A drone's outer wing panel plugs onto a motor housing. This part closes the panel's inner end and holds what plugs in. Origin: its inboard face, at the leading edge; y aft, z above the chord line.

- The housing's face is 0.2 mm away, with the same wing section, chord 330.
- It carries a 25 mm spar at y 76, z 9; an 8 mm latch pin at y 40, z 8; a 12 mm electrical plug at y 128, z 9; and an 8 mm rear pin at y 235, z 6.5.
- If the latch fails, an M4 screw from above must still hold the panel against a 50 N pull. The screw stands 8.2 mm inboard of the face at y 185; the housing's pocket there is 16.5 deep, 16.6 wide and 10.3 high, centred on z 7.
- The wing skins are 1.05 mm thick and start 2.2 mm outboard; the foam core starts at 24.2 mm.
- Salt spray; 20 a year.

A spar, two pins and a plug must line up with the housing, and the panel must stay on if its latch fails. PA12, sintered, gives the wing outline, the bores and the tab in one piece without tools; it is sealed and painted.

A 2 mm flange shows the full wing section and covers the skins' cut ends. Behind it, a rim 1.5 mm thick reaches 24 mm into the panel as the skins' glue face. Solid columns cross this cup at each bore, so every pin is held over the full 24 mm. The bores have 0.3 mm of play: the pins are bonded while plugged into the housing, which sets them true.

The safety tab is 16 × 16 × 10 mm and holds an M4 heat-set insert 8.1 mm long. A 6 mm web behind the flange backs it up, since the pull would otherwise bend the thin plate. Its tip is chamfered by 1 mm to find the pocket.

CAD program (CadQuery, mm):

```python
"""Left root rib.

x runs outboard from the aircraft's middle plane, so the inboard face, the brief's origin, lies at x = 440.2; y and z are as in the brief.
"""

import math
import cadquery as cq

SPAN = 3100
TRACK = 810  # between the middle planes of the two motor housings
BOND = 0.19  # adhesive between a formed skin and the frames in it
SOCKET = 0.3  # play of a tube, pin or tab in a sintered or laser-cut hole
PRINT_WALL = 1.5
ROOT_CHORD, TIP_CHORD = 330, 238
STUB = 35  # half width of the wing section that is part of a motor housing
ROOT_X, TIP_X = TRACK / 2 + STUB, 1500
WING_SECTION = [(-100, 0), (-75, -0.95), (-50, -1.9), (-30, -2.66), (-15, -3.1), (-5, -2.6), (-1.25, -1.55), (0, 0),
                (1.25, 2.1), (5, 4.7), (15, 8), (30, 9.7), (50, 8.6), (75, 4.65), (100, 0)]  # per cent of the chord, underside first
EDGE = 1.5  # half thickness of all trailing edges
WING_WALL = 1.05
SPAR_Y, SPAR_Z = 76, 9  # in the wing's own frame
OUTER_SPAR = (25, 22)
REAR_PIN = (8, 6)
REAR_PIN_Y = 235
REAR_PIN_Z = 6.5
LEAD_Y, LEAD_Z, PLUG_D = 128, 9, 12  # way of the aileron lead, and its plug
ROOT_GAP = 0.2
ROOT_FLANGE = 2
ROOT_RIB = 24
LOCK_Y = 40
LOCK_Z = 8
LOCK_D = 8
WING_TAB = (16, 16, 10)
WING_TAB_Y = 185
WING_TAB_Z = 7
WING_SCREW_X = 27
CLEAR = {2: 2.4, 2.2: 2.6, 2.9: 3.3, 3: 3.4, 4: 4.5, 5: 5.5, 6: 6.6}
INSERT_L, INSERT_HOLE = {3: 4, 4: 8.1, 6: 12.7}, {3: 4, 4: 5.6, 6: 8}  # heat-set inserts as sold; their knurls are 0.6 to 0.7 larger than these holes


def faired(rows, at):
    """A table of offsets read at any station, on curves that pass through its rows and never overshoot them."""
    k = min(max(sum(r[0] <= at for r in rows) - 1, 0), len(rows) - 2)
    step = rows[k + 1][0] - rows[k][0]
    t = (at - rows[k][0]) / step
    rate = lambda i, j: (rows[i + 1][j] - rows[i][j]) / (rows[i + 1][0] - rows[i][0])

    def slope(i, j):
        p, q = rate(max(i - 1, 0), j), rate(min(i, len(rows) - 2), j)
        return 2 * p * q / (p + q) if p * q > 0 else 0

    return [(1 + 2 * t) * (1 - t) ** 2 * rows[k][j] + t * t * (3 - 2 * t) * rows[k + 1][j]
            + step * t * (1 - t) * ((1 - t) * slope(k, j) - t * slope(k + 1, j)) for j in range(1, len(rows[0]))]


def spaced(first, last, count):
    """Stations from first to last."""
    return [first + (last - first) * k / (count - 1) for k in range(count)]


def inset(shape, t, wall):
    """The point t of a section, moved to its left by a wall."""
    along = shape(t + 1e-4) - shape(t - 1e-4)
    return shape(t) + 1j * along / abs(along) * wall


WING_TABLE = [(math.copysign(math.sqrt(abs(at) / 100), at), height / 100) for at, height in WING_SECTION]


def wing_point(chord, s):
    """A point (y + iz) of the wing section: s is 1 at the upper trailing edge, 0 at the nose, -1 at the lower one."""
    return complex(chord * s * s, chord * faired(WING_TABLE, s)[0] + EDGE * s * abs(s))


def wing_section(x, chord, wall=0.0):
    end = math.sqrt(1 - max(wall, 16 * (wall + 0.3 - EDGE)) / chord)
    points = [inset(lambda t: wing_point(chord, -t), s, wall) for s in spaced(-end, end, 37)]
    return (
        cq.Workplane("YZ", origin=(x, 0, 0))
        .spline([(p.real, p.imag) for p in points], parameters=list(range(len(points))))
        .close()
        .val()
    )


def wing_body(first, last, wall=0.0):
    """The wing between two stations, less a wall; the taper of an outer panel runs on past its ends."""
    chord = lambda x: ROOT_CHORD + (TIP_CHORD - ROOT_CHORD) * (x - ROOT_X) / (TIP_X - ROOT_X)
    return cq.Workplane(obj=cq.Solid.makeLoft([wing_section(x, chord(x), wall) for x in (first, last)], True))


def block(xs, ys, zs):
    return cq.Workplane("XY", origin=(xs[0], ys[0], zs[0])).box(
        xs[1] - xs[0], ys[1] - ys[0], zs[1] - zs[0], centered=False
    )


SKIN_ROOM = WING_WALL + BOND

face = ROOT_X + ROOT_GAP
holes = [(SPAR_Y, SPAR_Z, OUTER_SPAR[0]), (LOCK_Y, LOCK_Z, LOCK_D), (LEAD_Y, LEAD_Z, PLUG_D), (REAR_PIN_Y, REAR_PIN_Z, REAR_PIN[0])]

rib = wing_body(face, face + ROOT_FLANGE).union(
    wing_body(face + 1, face + ROOT_RIB, SKIN_ROOM).intersect(block((0, SPAN), (0, ROOT_CHORD - 20), (-50, 50)))
)

pocket = wing_body(face + ROOT_FLANGE, face + ROOT_RIB + 2, SKIN_ROOM + PRINT_WALL).intersect(
    block((0, SPAN), (0, ROOT_CHORD - 32), (-50, 50))
)
for y, _, d in holes:
    pocket = pocket.cut(block((0, SPAN), (y - d / 2 - 2, y + d / 2 + 2), (-50, 50)))
rib = rib.cut(pocket)

for y, z, d in holes:
    rib = rib.cut(
        cq.Workplane("YZ", origin=(face - 1, y, z)).circle((d + SOCKET) / 2).extrude(ROOT_RIB + 2)
    )

# web behind the tab
web = block((face, face + 12), (WING_TAB_Y - 3, WING_TAB_Y + 3), (-50, 50)).intersect(
    wing_body(face + 1, face + ROOT_RIB, SKIN_ROOM + 0.5)
)
tab = cq.Workplane("XY", origin=(face - WING_TAB[0] / 2, WING_TAB_Y, WING_TAB_Z)).box(*WING_TAB)
rib = rib.union(web).union(tab).faces("<X").edges().chamfer(1)

result = (
    rib.copyWorkplane(cq.Workplane("XY", origin=(0, 0, WING_TAB_Z + WING_TAB[2] / 2)))
    .pushPoints([(TRACK / 2 + WING_SCREW_X, WING_TAB_Y)])
    .cboreHole(CLEAR[4], INSERT_HOLE[4], INSERT_L[4])
)
```
